- Seals a removable filter cartridge against the wall of a dust box, so that no dust passes round it to the fan.
- Datum: centre of the cartridge's front face.
- Cartridge face: 55 x 42 mm, flat rim round an opening of 47 x 34 mm.
- Box wall: an opening of 46 x 32 mm, its centre 0.35 mm above the datum.
- With the cartridge wedged home, 1.45 mm remains between face and wall.
- Pressure difference up to 4 kPa.
- The cartridge slides in from above and is replaced with its gasket.
- Fine dust, room temperature.
- 50,000 a year, plus spares.

The seal has to fill a 1.45 mm gap between two moulded faces that are never quite flat. Foam 2 mm thick is squeezed by just over a quarter there, enough to follow both faces without much force on the wedge.

The ring measures 53 x 40 mm outside and 48 x 35 mm inside. Its band is 2.5 mm wide. Outside it stays within the cartridge's edge, so the box's walls don't catch it as the cartridge slides down. Inside it stays 0.5 mm clear of the cartridge's opening and doesn't narrow the air's way. The whole band also lies on solid wall round the box's own opening.

A flat ring is cut from sheet with a simple steel-rule die. The sheet is self-adhesive, so the gasket stays on the cartridge and is renewed with it.

CAD program (CadQuery, mm):

```python
"""Filter gasket."""

import cadquery as cq

FILTER = (55, 24, 42)
FILTER_GASKET_T = 2


def rect(w, h, r):
    return cq.Workplane("XY").rect(w, h).extrude(FILTER_GASKET_T).edges("|Z").fillet(r)


result = rect(FILTER[0] - 2, FILTER[2] - 2, 1).cut(rect(FILTER[0] - 7, FILTER[2] - 7, 1))
```
